A plastic cover closes the round service opening in a robot's arm. Something must keep coolant mist out between the two.

- The opening is 86 mm in diameter, in a flat milled face that runs out to about 112 mm. All sizes are from its centre.
- The cover is a shell, 108 mm outside, with a rim 2.5 mm wide.
- Four round feet on the cover, up to 5.5 mm in diameter, stand on a 99 mm circle at every 90°. They rest on the metal and fix the gap at 0.8 mm.
- The M3 screws pass through the feet, so the seal carries none of their force.
- The painted casting and the moulding are each uneven by a tenth or two.
- The cover comes off for service and goes back on. 500 a year.

With the gap fixed at 0.8 mm by the feet, the seal only has to fill it and take up the unevenness of the two faces. Closed-cell foam does that at low force and doesn't soak up coolant. I start from 1.5 mm sheet, so it is squeezed by 47%. Two tenths on each face can open the gap by 0.4 mm, to 1.2 mm, and there the ring is still squeezed by 20%. A 1.2 mm sheet would have no squeeze left at that gap and could let mist in.

The ring is knife-cut, which suits soft sheet and needs only a cheap die. It runs from the cover's 108 mm edge in to the 86 mm opening. The rim itself is only 2.5 mm wide, but an 11 mm band keeps its shape in the hand and lies in place without stretching.

Four 5.5 mm holes let the feet through to the metal. They leave 1.75 mm of foam outside each foot, so the seal is unbroken round the edge. They also keep the ring centred while the cover goes on.

CAD program (build123d, mm):

```python
"""Lower cover gasket."""

import math
from types import SimpleNamespace as Sizes
from build123d import *

UPPER_ARM = 400  # J2 to J3
J2_HUB = 97
J3_HUB = 85
HEAD = {2: 3.8, 2.5: 4.5, 3: 5.5, 4: 7, 5: 8.5, 6: 10}
GASKET_SHEET = 1.5  # closed-cell foam, as cut; still squeezed where uneven faces open the gap to 1.2
SHIM = 0.2  # as drawn; a bearing's shim is chosen by the bearing's measured width


def joint(**sizes):
    """A joint module. Its stations lie along z, inward from the output face."""
    j = Sizes(**sizes)
    j.ring0, j.roller0 = 1, 6
    j.roller1 = j.roller0 + j.roller[2]
    j.tube0, j.cup0 = j.roller1 - 10, j.roller1 + j.disc
    j.spline0 = j.cup0 + j.cup
    j.shaft0, j.spline1 = j.spline0 - 3.4, j.spline0 + j.spline
    j.seal0, j.case0 = j.spline1 + SPLINE_STEP + 0.1, j.spline1 + 4
    j.spring0 = j.seal0 + j.shaft_seal[2] + LEDGE
    j.front0 = j.spring0 + j.spring.fitted
    j.front1 = j.front0 + j.ball[2]
    j.rotor0, j.stack0 = j.front1 + 0.7, j.front1 + 1.2
    j.stack1 = j.stack0 + j.stack
    j.rotor1, j.back, j.floor = j.stack1 + 0.5, j.stack1 + 2, j.stack1 + j.winding + 0.8
    j.rear0 = j.back + LEDGE + SHIM
    j.rear1 = j.rear0 + j.ball[2]
    j.case1 = j.rear1 + BRAKE_SPIGOT
    j.brake_length = BRAKE_COIL + BRAKE_STAGE * j.discs
    j.brake1 = j.case1 + j.brake_length
    j.spigot0, j.steady0, j.motor_ring = j.brake1 - BRAKE_COIL - 0.6, j.brake1 - 1.5, j.brake1 + 0.3
    j.shaft1, j.steady1, j.output_ring = j.steady0 - j.tube_seal[2] - 0.3, j.steady0 + j.steady[2], j.motor_ring + RING_WIDTH + RING_GAP
    j.deck = j.brake1 + BRACKET
    j.board0 = j.deck + STANDOFF
    j.mouth = j.gear + 0.5  # the housing's bore
    j.tail = j.ball[0] - 1  # both ends of the motor shaft
    return j


BRAKE_COIL, BRAKE_STAGE, BRAKE_SPIGOT = 8, 5, 1.5  # a stage is a disc and its plate
BRACKET = 3
STANDOFF = 7
RING_WIDTH, RING_GAP = 3, 2.2  # encoder rings
SPLINE_STEP = 1.5
LEDGE = 0.8
ARM_TAIL = dict(family="arm", ball=(25, 37, 7), ball_name="6805", ball_split=28.8, steady=(20, 27, 4), steady_name="6704", tube=(20, 17), shaft_bore=20.8, flats=22.8, spigot=22.6,
                shaft_seal=(25, 32, 4), tube_seal=(20, 26, 3), spring=Sizes(outside=36.6, bore=30.6, strip=0.5, waves=4, free=3.3, fitted=2, newtons=80),
                brake=60, brake_circle=53, small=3, encoder=(29, 32), board=76, board_flat=31, post_circle=68, grommet=(3.5, 17, 20), circlip=(22.9, 1.3, 1.2, 3, 4.4, 2))
BIG = joint(name="32", drive="shoulder", nose=110, size=32, ratio=100, gear=110, teeth=81.3, spline=14, spline_pilot=88, spline_bolts=(100, 5, 30), cup=23.8, boss=(52, 26, 6.8), cup_bolts=(40, 6, 20), cup_washer=2, disc=2.5,
            roller=(60, 90, 13), shoulder=(83, 3), seal=(70, 78, 5), clamp_bolts=(99, 4, 12), flange=(126, 9, 15), flange_bolts=(118, 4, 14), band=(130, 9),
            pilot=34, hub_bolts=(48, 6, 20), hub_count=8, dowel=4, web=9, washer=60, stator=85, air=62, rotor_bore=48, stack=18, winding=5.5, rim=2.5, groove=17.5,
            case=(91, 4), discs=2, notch=8.4, tab=(41, 22, 11), **ARM_TAIL)
MID = joint(name="25", drive="arm", nose=85, size=25, ratio=100, gear=85, teeth=63.5, spline=10, spline_pilot=67, spline_bolts=(75, 4, 25), cup=21.8, boss=(40, 20, 5.3), cup_bolts=(30, 5, 18), cup_washer=2, disc=3.5,
            roller=(40, 65, 10), shoulder=(56, 2.5), seal=(50, 58, 4), clamp_bolts=(75, 3, 10), flange=(104, 10, 15), flange_bolts=(95, 4, 12), band=(108, 2),
            pilot=21, hub_bolts=(32, 5, 20), hub_count=8, dowel=3, web=8, washer=43, stator=60, air=43, rotor_bore=33, stack=18, winding=5, rim=2.5, groove=8.5,
            case=(66, 4), discs=1, notch=6.4, tab=(36, 14, 8), **ARM_TAIL)
ARM_ENDS = (Sizes(x=0, joint=BIG, hub=J2_HUB, face=89, r=65.3, top=166, top_r=59, opening=86, cover=(54, 11), screw=3, screws=4),
            Sizes(x=UPPER_ARM, joint=MID, hub=J3_HUB, face=84, r=54.3, top=147, top_r=50.5, opening=68, cover=(44.5, 11), screw=3, screws=4))


def polar(radius, angle, z=0.0):
    return Vector(radius * math.cos(math.radians(angle)), radius * math.sin(math.radians(angle)), z)


def circle(diameter, count, z, start=0.0):
    return [polar(diameter / 2, start + k * 360 / count, z) for k in range(count)]


def cover_screws(e, z):
    return circle(2 * e.cover[0] - HEAD[e.screw] - 3.5, e.screws, z)


def cover_gasket_outline(e):
    with BuildSketch(mode=Mode.PRIVATE) as outline:
        Circle(e.cover[0])
        Circle(e.opening / 2, mode=Mode.SUBTRACT)
        with Locations(*cover_screws(e, 0)):
            Circle(e.screw / 2 + 1.25, mode=Mode.SUBTRACT)
    return outline.sketch


e = ARM_ENDS[0]

with BuildPart() as gasket:
    extrude(cover_gasket_outline(e), GASKET_SHEET)

result = gasket.part
```
